Three loose blades on a robotic mower need a carrier that spins at 2,800 rpm. Measure from the hub's lower face and the shaft's axis. The hub has a 16 mm spigot, 3 mm long, and three M4 threads on a 30 mm circle. The blades pivot at 75 mm radius, run 6.4 to 7 mm below that face, and sweep 100 mm radius. Each pulls outward with about 18 N. When one hits a stone it must fold back out of harm's way; a folded blade's outer corner reaches 87.5 mm radius. Their shoulder screws are M4, 6.6 mm long, and seat 5.7 mm below the face. A fixed guard above has its ceiling at +11 mm and a ring of 29 mm outer radius that hangs down to +5 mm; clippings must not get past that ring to the shaft. It runs in wet grass, on 30,000 mowers a year.

A disc of 88 mm radius just covers a folded blade, so that sets the size. At the rim it runs at 26 m/s, and the hoop stress is about 1,360 × 26² = 0.9 MPa. Strength in spin is no problem, so plastic will do. PA6 with 30% glass has the toughness for stones.

The plate is 3 mm thick, and stiffened by an upturned rim 8 mm high and six ribs. Its centre is raised, so the heads of the three hub screws stay above the underside and don't drag in the grass.

Threads in plastic would not survive blade changes. Three bosses, 7 mm deep, have 5.6 mm holes for brass inserts that are melted in from above. They end flush below, so each screw's shoulder seats on brass. A collar of 31 mm inner radius rises round the guard's ring and overlaps it by 3 mm, which keeps clippings from the shaft.

The part in FreeCAD (millimetres):

```python
"""Cutting disc. The hub's lower face lies at z = 47 (HUB_SEAT); z points up, along the shaft's axis."""

import FreeCAD as App
import Part
from FreeCAD import Vector
import math

WALL = 3
RIB_DRAFT = 0.6
BLADE_PIVOT_R = 75
BLADES = 3
DISC_R = 88
DISC_Z = 41.3
HUB_SEAT = 47
HUB_PCD = 30
INSERT_LONG, INSERT_HOLE_R = 7, 2.8
INSERT_TOP = DISC_Z + INSERT_LONG


def post(x, y, tip, root, radius, draft=RIB_DRAFT):
    """A round boss: it has its radius at the tip, and grows toward the root."""
    long = tip - root
    return Part.makeCone(radius + long * math.tan(math.radians(draft)), radius, long, Vector(x, y, root))


def rib(a, b, tip, root, thick=1.8):
    """A straight rib from a to b, with that thickness at its tip."""
    a, b = Vector(a[0], a[1], 0), Vector(b[0], b[1], 0)
    along = (b - a).normalize()
    across = Vector(-along.y, along.x, 0)
    wires = []
    for z in (root, tip):
        grow = (tip - z) * math.tan(math.radians(RIB_DRAFT))
        u, v, up = along * grow, across * (thick / 2 + grow), Vector(0, 0, z)
        corners = [a - u - v + up, b + u - v + up, b + u + v + up, a - u + v + up]
        wires.append(Part.makePolygon(corners + corners[:1]))
    return Part.makeLoft(wires, True, True)


def axial(points):
    """The section (radius, z) of a round piece, to be revolved about z."""
    corners = [Vector(r, 0, z) for r, z in points]
    return Part.Face(Part.makePolygon(corners + corners[:1]))


def polar(radius, count, start=0.0):
    angles = [math.radians(start + 360 * k / count) for k in range(count)]
    return [(radius * math.cos(t), radius * math.sin(t)) for t in angles]


HUB_SPIGOT_R = 8
HUB_SCREWS = polar(HUB_PCD / 2, 3, 60)


def disc_section():
    low, high = DISC_Z, HUB_SEAT
    return [
        (HUB_SPIGOT_R + 0.1, high - WALL),
        (34, high - WALL),
        (42, low),
        (DISC_R, low),
        (DISC_R - 0.2, low + 8),
        (DISC_R - 2.4, low + 8),
        (DISC_R - 2.6, low + WALL),
        (42.5, low + WALL),
        (34.5, high),
        (33, high),
        (32.9, high + 8),
        (31.1, high + 8),
        (31, high),
        (HUB_SPIGOT_R + 0.1, high),
    ]


disc = axial(disc_section()).revolve(Vector(0, 0, 0), Vector(0, 0, 1), 360)
posts = [post(x, y, INSERT_TOP, DISC_Z + 1, 6.3) for x, y in polar(BLADE_PIVOT_R, BLADES)]
ribs = [rib(a, b, INSERT_TOP - 0.5, DISC_Z + 2.9) for a, b in zip(polar(42.6, 2 * BLADES), polar(DISC_R - 1.5, 2 * BLADES))]
disc = disc.multiFuse(posts + ribs).removeSplitter()

down = Vector(0, 0, -1)
# flanged M4 inserts go in from above, and end flush, so that each screw's shoulder bears on brass
holes = [Part.makeCylinder(INSERT_HOLE_R, INSERT_LONG + 1, Vector(x, y, INSERT_TOP), down) for x, y in polar(BLADE_PIVOT_R, BLADES)]
holes += [Part.makeCylinder(2.2, WALL + 1, Vector(x, y, HUB_SEAT), down) for x, y in HUB_SCREWS]
disc = disc.cut(holes).removeSplitter()

result = disc
Part.show(result)
```
